This body sits on a plug-in card and steers it onto a backplane's guide blade before the connectors meet; we need 200,000 a year, at under 50 cents each. Measured from the front locating hole on the card's face, a second hole lies 12 mm behind and an M3 x 6 screw with a locking patch and a 0.6 mm conical washer comes through from the far side at 5.3 mm; both locating holes are 3.175 ±0.08 mm, the card is 1.6 mm thick, and its edge, which the body must shield, is 5.5 mm ahead. The blade, 3.2 mm wide by 5.75 mm high with its axis 7.35 mm above the card, stops 9.2 mm behind the front hole, its last 6 mm tapering to 0.3 x 3 mm. It may arrive 2.5 mm off on either axis and must end with at most 0.35 mm of play where its full section ends. Allow for 133 N at the mouth, either sideways or away from the card, a 7.2 mm wide strip, 16 g, and -55 to +105 °C.

Funnel, slot and locating posts all have to hold position to each other, so they are one zinc die casting, drilled and tapped for M3, tumbled and passivated.

The slot is 3.5 x 6.0 mm where the blade's full section ends, which leaves 0.30 and 0.25 mm of play. Only 0.5 degrees of draft opens it toward the mouth. The mouth is 6.1 mm wide and gathers 2.9 mm to each side; two sloped lips gather more than that in height. A chin reaches 3.7 mm past the seat and shields the card's edge.

Two posts with 3.09 mm lands slip into the holes. The front one locates both ways and the rear one only across, so a small pitch error doesn't jam them. Reliefs round their roots let the seat lie flat.

The thread runs through into the slot, because a blind hole would hold too little. It opens where only the blade's taper passes. Side pockets bring the mass from about 18 g to 14 g.

The model, in CadQuery:

```python
"""Guide body, lying with its card seat upward.

x runs from the lips to the rear, y = 0 is the middle, and z rises toward the card.
The front locating hole on the card's face is at x = POST_X, y = 0, z = SEAT.
"""

from math import cos, radians, sin, tan
import cadquery as cq

LENGTH, WIDTH, HEIGHT = 31.9, 7.1, 18.4
SEAT = 14.7  # the face that lies on the card
AXIS = SEAT / 2  # height of the blade's axis
CHIN = 10.1  # rear face of the chin, which hangs over the card's edge
NOSE, SEAT_START = 3.0, 12.5  # die lines of the front slide and the seat slide
DIE_STEP, SIDE_STEP = 0.05, 0.02  # their height on the seat and on the sides
FRONT, LIP_R, LIP_ANGLE = 2.0, 0.8, 50
LIP_Z = 0.95  # centres of the lips' rounds, in from the outer edge and from the chin's top
EDGE_R, CORNER_R, HEEL_R = 0.2, 0.4, 0.6
WINDOW_W, WINDOW_H, WINDOW_EDGE_R = 3.4, 4.3, 0.3  # in the rear face
OUTER_DRAFT, INNER_DRAFT, CORE_DRAFT = 1, 3, 0.5  # the front core has least, because its faces guide
RIM, POCKET_DEPTH = 1.3, 1.2
POCKET_FRONT, POCKET_REAR = 3.3, 30.85
CHIN_POCKET_REAR, CHIN_POCKET_BOTTOM, CHIN_LEDGE, CHIN_POCKET_TOP = 8.9, 10.7, 12.9, 17.0
GROOVE_TOP, BAND_END, SHOULDER, RIB_END, REAR_POCKET_TOP = 3.8, 25.3, 8.8, 27.8, 13.7
SLEEVE_H = 7.4  # round the rear window, between the deep pockets
WAIST_FRONT, WAIST_REAR, WAIST_BOTTOM, WAIST_ANGLE = 11.6, 26.7, 10.4, 55
WEB = 0.8  # between the deep pockets of the two sides
EJECTOR_D, EJECTOR_DEPTH = 1.5, 0.1
EJECTOR_X, EJECTOR_Z = (7, 15.5, 24), ((RIM + GROOVE_TOP) / 2, 11.9)
POST_X, POST_PITCH, POST_H = 16.1, 12, HEIGHT - SEAT
FRONT_FLATS, REAR_FLATS, POST_BACK_R = 2.5, 2.7, 1.2
POST_ROOT_D, POST_D, POST_TIP_D, POST_LEAD = 3.5, 3.09, 2.6, 0.8  # over the corners: in the relief, at the seat, at the tip
RELIEF_D, RELIEF_DEPTH = 5.0, 0.3
SCREW_X = 21.4
SCREW_D = 3
COUNTERBORE_D, COUNTERBORE_DEPTH = 3.5, 0.15
BLADE_W, BLADE_H, BLADE_L, BLADE_NOSE, BLADE_TIP = 3.2, 5.75, 25.3, 6, 0.3
PLAY_W, PLAY_H = 0.3, 0.25  # in all, when it is home
CAPTURE = 2.9  # how far to either side it may start
SLOT_W, SLOT_H, SLOT_R = BLADE_W + PLAY_W, BLADE_H + PLAY_H, 0.3
SHANK_END, CHANNEL_END = BLADE_L - BLADE_NOSE, BLADE_L + 0.5
FLARE = (SHANK_END - FRONT) * tan(radians(CORE_DRAFT))
MOUTH_W, FUNNEL_ANGLE = 2 * CAPTURE + BLADE_TIP, 45
KNEE = (NOSE, 12.7)  # the chin's ramp is steeper down to here, to leave a wall under the chin's pocket
THROAT = FRONT + (MOUTH_W - SLOT_W) / 2 / tan(radians(FUNNEL_ANGLE))
SIDE = WIDTH / 2
LEAN = SIDE * tan(radians(OUTER_DRAFT))  # of the outer faces, from the middle to the side


def prism(plane, points, height, origin=(0, 0, 0), both=False):
    """A polygon, extruded."""
    return cq.Workplane(plane, origin=origin).polyline(points).close().extrude(height, both=both)


def wedge(x, width):
    """The room between two upright faces that are this far apart at x and draw together toward the front."""
    flare = LENGTH * tan(radians(OUTER_DRAFT))
    front, rear = width / 2 - flare, width / 2 + flare
    return prism("XY", [(x - LENGTH, -front), (x + LENGTH, -rear), (x + LENGTH, rear), (x - LENGTH, front)], HEIGHT)


def rounded(width, height, radius):
    """A rectangle with round corners."""
    return cq.Sketch().rect(width, height).vertices().fillet(radius)


def span(x0, z0, x1, z1):
    """The corners of a rectangle."""
    return [(x0, z0), (x1, z0), (x1, z1), (x0, z1)]


def pocket(outline, depth):
    """The room of a drafted side pocket with round corners and a blended floor."""
    sketch = cq.Sketch().polygon(outline + outline[:1]).vertices().fillet(CORNER_R)
    room = cq.Workplane("XZ", origin=(0, -SIDE, 0)).placeSketch(sketch).extrude(-depth, taper=INNER_DRAFT)
    return room.faces(">Y").edges().fillet(EDGE_R)


def waist():
    """The room of the long recess beside the seat, with slanted ends."""
    floor = POCKET_DEPTH - SIDE
    inset = POCKET_DEPTH / tan(radians(WAIST_ANGLE))
    rise = POCKET_DEPTH * tan(radians(INNER_DRAFT))
    plan = [(WAIST_FRONT, -SIDE), (WAIST_REAR, -SIDE), (WAIST_REAR - inset, floor), (WAIST_FRONT + inset, floor)]
    section = [(-SIDE, WAIST_BOTTOM), (floor, WAIST_BOTTOM + rise), (floor, HEIGHT), (-SIDE, HEIGHT)]
    return prism("XY", plan, HEIGHT).intersect(prism("YZ", section, LENGTH))


def frame():
    """The body behind the nose: one half with its pockets, mirrored."""
    deep = (WIDTH - WEB) / 2
    section = [(0, 0), (-SIDE, LEAN), (-SIDE, HEIGHT - LEAN), (0, HEIGHT)]
    above_seat = [(CHIN, 0), (CHIN - LEAN, -SIDE), (LENGTH, -SIDE), (LENGTH, 0)]
    body = prism("YZ", section, LENGTH - NOSE, origin=(NOSE, 0, 0))
    body = body.cut(prism("XY", above_seat, HEIGHT, origin=(0, 0, SEAT)))
    body = body.faces(">X").edges("<Z").fillet(HEEL_R)
    body = body.cut(waist())
    card_edge = cq.Vector(CHIN, -WIDTH / 4, SEAT)
    body = (
        body.edges()
        .filter(lambda e: e.Center().y < -DIE_STEP and e.Center().x > NOSE + DIE_STEP)
        .filter(lambda e: (e.Center() - card_edge).Length > DIE_STEP)  # the card's edge gets a sharp corner
        .fillet(EDGE_R)
    )

    # Shallow pockets: in the chin, and along the outer edge into the rear
    body = body.cut(pocket(span(POCKET_FRONT, CHIN_POCKET_BOTTOM, CHIN_POCKET_REAR, CHIN_POCKET_TOP), POCKET_DEPTH))
    groove = [(POCKET_FRONT, RIM), (POCKET_REAR, RIM), (POCKET_REAR, REAR_POCKET_TOP), (RIB_END, REAR_POCKET_TOP), (RIB_END, SHOULDER),
              (BAND_END, SHOULDER), (BAND_END, GROOVE_TOP), (POCKET_FRONT, GROOVE_TOP)]
    body = body.cut(pocket(groove, POCKET_DEPTH))
    rims = [e for rim in body.faces("<Y").val().innerWires() for e in rim.Edges()]
    body = body.newObject(rims).fillet(EDGE_R)

    # Deep pockets: in the chin and at both rear corners
    for outline in (span(POCKET_FRONT, CHIN_LEDGE, CHIN_POCKET_REAR, CHIN_POCKET_TOP),
                    span(BAND_END, RIM, POCKET_REAR, AXIS - SLEEVE_H / 2),
                    span(RIB_END, AXIS + SLEEVE_H / 2, POCKET_REAR, REAR_POCKET_TOP)):
        body = body.cut(pocket(outline, deep))

    # The die halves form the seat next to the chin a little lower than the slide forms the rest
    low = SEAT - DIE_STEP
    plan = [(CHIN, 0), (SEAT_START, 0), (SEAT_START + LEAN, -SIDE), (CHIN - LEAN, -SIDE)]
    section = [(0, low), (-SIDE, low - LEAN), (-SIDE, HEIGHT), (0, HEIGHT)]
    body = body.cut(prism("XY", plan, HEIGHT).intersect(prism("YZ", section, LENGTH)))
    return body.mirror("XZ", union=True)


def slope(x, angle):
    """How far a face that leaves a lip's round at this angle lies from the round's centre, in height, at x."""
    return LIP_R / cos(radians(angle)) + (x - LIP_R) * tan(radians(angle))


def lip_end():
    """Where the round of the chin's lip ends and its ramp begins."""
    x = LIP_R * (1 - sin(radians(LIP_ANGLE)))
    return x, HEIGHT - LIP_Z - slope(x, LIP_ANGLE)


def nose():
    """The front face with its two wedge lips, drafted toward the front."""
    tip, root, back = LIP_R * (1 - sin(radians(OUTER_DRAFT))), slope(FRONT, LIP_ANGLE), slope(NOSE, OUTER_DRAFT)
    x, z = lip_end()
    tip_z = LIP_Z - slope(tip, OUTER_DRAFT)
    lips = (
        cq.Workplane("XZ")
        .moveTo(tip, tip_z)
        .lineTo(NOSE, LIP_Z - back)
        .lineTo(NOSE, HEIGHT - LIP_Z + back)
        .lineTo(tip, HEIGHT - tip_z)
        .threePointArc((0, HEIGHT - LIP_Z), (x, z))
        .lineTo(FRONT, HEIGHT - LIP_Z - root)
        .lineTo(FRONT, LIP_Z + root)
        .lineTo(x, HEIGHT - z)
        .threePointArc((0, LIP_Z), (tip, tip_z))
        .close()
        .extrude(SIDE, both=True)
    )
    lips = lips.edges("|Y").filter(lambda e: abs(e.Center().x - FRONT) < DIE_STEP).fillet(CORNER_R)
    lips = lips.intersect(wedge(NOSE, WIDTH - 2 * SIDE_STEP))
    lips = (
        lips.edges()
        .filter(lambda e: abs(e.Center().y) > MOUTH_W / 2 and e.Center().x < NOSE - DIE_STEP)
        .fillet(EDGE_R)
    )

    # Between the rims the chin's ramp runs straight to the knee
    ramp = prism("XZ", [(x, z), KNEE, (NOSE, z)], SIDE, both=True)
    return lips.union(ramp.intersect(wedge(FRONT, MOUTH_W)))


def channel():
    """The room that the front core leaves: funnel and blade slot."""
    run = tan(radians(FUNNEL_ANGLE))
    end = NOSE + (KNEE[1] - AXIS - SLOT_H / 2 + SLOT_R) / run  # the chin's ramp has run into the slot by here

    # The ramps from the lips, seen from the side
    x, z = lip_end()
    ramps = [(x, HEIGHT - z), (end, LIP_Z + slope(end, LIP_ANGLE)), (end, KNEE[1] - (end - NOSE) * run), KNEE, (x, z)]
    room = prism("XZ", ramps, SIDE, both=True)

    # The slopes from the rims, seen from the card
    half = [(end, SLOT_W / 2 - (end - THROAT) * tan(radians(OUTER_DRAFT))), (THROAT, SLOT_W / 2),
            (FRONT / 2, MOUTH_W / 2 + FRONT / 2 * run)]
    room = room.intersect(prism("XY", half + [(px, -py) for px, py in reversed(half)], HEIGHT))

    slot = (
        cq.Workplane("YZ", origin=(FRONT, 0, AXIS))
        .placeSketch(rounded(SLOT_W + 2 * FLARE, SLOT_H + 2 * FLARE, SLOT_R + FLARE))
        .extrude(CHANNEL_END - FRONT, taper=CORE_DRAFT)
    )
    return room.union(slot)


def post(flats, two_way):
    """A square post on its diagonal, standing in its relief. With all four corners it locates both ways; with two, only across."""
    shank = POST_H - POST_LEAD
    corner = flats / 2 ** 0.5
    square = cq.Sketch().polygon([(corner, 0), (0, corner), (-corner, 0), (0, -corner), (corner, 0)])
    if not two_way:
        square = square.vertices("<X or >X").fillet(POST_BACK_R)
    peg = (
        cq.Workplane("XY", origin=(0, 0, -RELIEF_DEPTH))
        .placeSketch(square)
        .extrude(POST_H + RELIEF_DEPTH, taper=OUTER_DRAFT)
    )

    # The corners: a root blend that stays in the relief, the lands, and a lead to the round tip
    outline = (
        cq.Workplane("XZ")
        .moveTo(0, POST_H)
        .lineTo(POST_TIP_D / 2, POST_H)
        .lineTo(POST_D / 2 - shank * tan(radians(OUTER_DRAFT)), shank)
        .lineTo(POST_D / 2, 0)
        .tangentArcPoint((POST_ROOT_D / 2, -RELIEF_DEPTH), relative=False)
        .lineTo(0, -RELIEF_DEPTH)
        .close()
        .revolve(360, (0, 0, 0), (0, 1, 0))
        .faces(">Z").edges().fillet(CORNER_R)
    )
    return peg.intersect(outline)


def make_casting():
    """The body before its screw hole is made."""
    body = frame().union(nose()).cut(channel())

    # Rear window
    window = (
        cq.Workplane("ZY", origin=(LENGTH, 0, AXIS))
        .placeSketch(rounded(WINDOW_H, WINDOW_W, CORNER_R))
        .extrude(LENGTH - CHANNEL_END, taper=INNER_DRAFT)
    )
    body = body.cut(window)
    body = body.newObject(body.faces(">X").val().innerWires()[0].Edges()).fillet(WINDOW_EDGE_R)

    # The posts in their reliefs, and the screw's counterbore
    for x, peg in ((POST_X, post(FRONT_FLATS, True)), (POST_X + POST_PITCH, post(REAR_FLATS, False))):
        relief = cq.Workplane("XY", origin=(x, 0, SEAT)).circle(RELIEF_D / 2).extrude(-RELIEF_DEPTH, taper=INNER_DRAFT)
        body = body.cut(relief).union(peg.translate((x, 0, SEAT)))
    counterbore = (
        cq.Workplane("XY", origin=(SCREW_X, 0, SEAT))
        .circle(COUNTERBORE_D / 2)
        .extrude(-COUNTERBORE_DEPTH, taper=INNER_DRAFT)
    )
    body = body.cut(counterbore)

    # Ejector marks
    marks = (
        cq.Workplane("XZ", origin=(0, SIDE - POCKET_DEPTH, 0))
        .pushPoints([(x, z) for x in EJECTOR_X for z in EJECTOR_Z])
        .circle(EJECTOR_D / 2)
        .extrude(EJECTOR_DEPTH, taper=INNER_DRAFT)
    )
    return body.cut(marks)


# tapped through into the channel
screw_hole = cq.Workplane("XY", origin=(SCREW_X, 0, SEAT)).circle(SCREW_D / 2).extrude(AXIS - SEAT)

result = make_casting().cut(screw_hole)
```
